A cylinder's piston sits between two rod halves; this half passes through it and screws into the other. From its inner shoulder, the clamped stack is 30 mm long, with 8.5 mm bores, and an O-ring in the piston seals on this half 24.5 to 27 mm from that shoulder; the other half then has an 8.5 mm bore for 8 mm, and an M8 x 1 thread to 21.5 mm. Outward, the rod runs in a 12 mm bush and lip seal, with its outer shoulder 158 mm from the inner one, then an M10 x 1.25 end 22 mm long, and 10 mm spanner flats that stay within 8 mm of the outer shoulder. It carries 830 N each way and ten million reversals in damp, dusty halls, and fitters put 20 N m on its nut. 10,000 a year.

The rod is turned from ground, quenched and tempered stainless 420 bar, then ground to 11.96 mm and polished for the lip seal. Stainless keeps cut threads and flats from rusting, which chromed carbon steel would not.

An 8.47 mm pilot, 34 mm long, centres the 30 mm stack and enters the other half by 4 mm, so both rods line up on the pilot and not on the thread. A 15 mm M8 x 1 stud follows.

The joint is tightened to 22 N m, above the nut's 20, and threadlocked. That clamps with about 22 / (0.2 × 0.008) = 13.8 kN, so 830 N never opens it. The stud's 39 mm² sees 351 MPa of tension. About half the torque, 11 N m, also twists it, with 160 MPa of shear, so tightening loads it to √(351² + 3 × 160²) = about 450 MPa; such bar yields at about 600 MPa or more. Its thread runs out without a relief groove, because a groove to 6.6 mm would leave 34 mm² and raise that to about 525 MPa.

The flats are about 6 mm long, run-out included, and the outer shoulder is tapered over 1.5 mm to lead the rod into its seal.

The model, in build123d:

```python
"""Male rod."""

from math import radians, tan
from build123d import *

STROKE = 100
BODY_L = 94 + STROKE
ROD_SIZE = 12
ROD_D = ROD_SIZE - 0.04  # f8
TIP_D = 10
TIP_L = 22
FLATS_AF, FLATS_L, FLATS_RUNOUT_R = 10, 6, 2
SHOULDER_OUT = 26
FINE_EDGE = 0.2
SEAL_SLOPE = tan(radians(20))
PISTON_L = 24
PISTON_BORE = 8.5
SLEEVE_FLANGE = 3
ROD_START = PISTON_L / 2 + SLEEVE_FLANGE
ROD_L = (BODY_L + STROKE) / 2 + SHOULDER_OUT - ROD_START
ROD_LEAD_L, ROD_LEAD = 1.5, 0.5  # lead-in for the rod seal
RELIEF_W, RELIEF_DEPTH, THREAD_CHAMFER = 2.5, 0.9, 1
PILOT_D, PILOT_L = PISTON_BORE - 0.03, 2 * ROD_START + 4
STUD_D = 8
STUD_L = 15
PILOT_LEAD_L = (PILOT_D - STUD_D) / 2 / SEAL_SLOPE
CENTRE_DEPTH = 2  # 60 degree centre hole in the stud


def half_section(points):
    """A face of (radius, z) corners, to be revolved about z."""
    with BuildSketch(Plane.XZ) as section:
        with BuildLine():
            Polyline(*points, close=True)
        make_face()
    return section.sketch


def ring_section(inner_d, outer_d, z, length):
    """The half section of a plain ring or groove."""
    return half_section([(inner_d / 2, z), (outer_d / 2, z), (outer_d / 2, z + length), (inner_d / 2, z + length)])


def circles(builder, d, z):
    """The round edges of that diameter at that height."""
    rounds = builder.edges().filter_by(GeomType.CIRCLE)
    return [e for e in rounds if abs(e.radius - d / 2) < 1e-4 and abs(e.arc_center.Z - z) < 1e-4]


def rod_half():
    """What both halves share: the ground shank, the spanner flats and the threaded tip."""
    with BuildPart() as rod:
        shank = [(0, 0), (ROD_D / 2, 0), (ROD_D / 2, ROD_L - ROD_LEAD_L), (ROD_D / 2 - ROD_LEAD, ROD_L), (0, ROD_L)]
        revolve(half_section(shank), Axis.Z)
        revolve(ring_section(0, TIP_D, ROD_L, TIP_L), Axis.Z)
        revolve(ring_section(TIP_D - 2 * RELIEF_DEPTH, ROD_D, ROD_L, RELIEF_W), Axis.Z, mode=Mode.SUBTRACT)
        chamfer(circles(rod, TIP_D, ROD_L + TIP_L), THREAD_CHAMFER)
        chamfer(circles(rod, ROD_D, 0), FINE_EDGE)
        with BuildSketch(Plane.YZ):
            with Locations((FLATS_AF / 2, ROD_L - FLATS_L)):
                RectangleRounded(ROD_SIZE, FLATS_L + RELIEF_W, FLATS_RUNOUT_R, align=Align.MIN)
            mirror(about=Plane.YZ)
        extrude(amount=ROD_SIZE, both=True, mode=Mode.SUBTRACT)
    return rod.part


with BuildPart() as rod:
    add(rod_half())
    pilot = [(0, 0), (PILOT_D / 2, 0), (PILOT_D / 2, PILOT_LEAD_L - PILOT_L), (STUD_D / 2, -PILOT_L), (0, -PILOT_L)]
    revolve(half_section(pilot), Axis.Z)
    revolve(ring_section(0, STUD_D, -PILOT_L, -STUD_L), Axis.Z)
    chamfer(circles(rod, STUD_D, -PILOT_L - STUD_L), THREAD_CHAMFER)
    with Locations((0, 0, CENTRE_DEPTH / 2 - PILOT_L - STUD_L)):
        Cone(CENTRE_DEPTH * tan(radians(30)), 0, CENTRE_DEPTH, mode=Mode.SUBTRACT)

result = rod.part
```
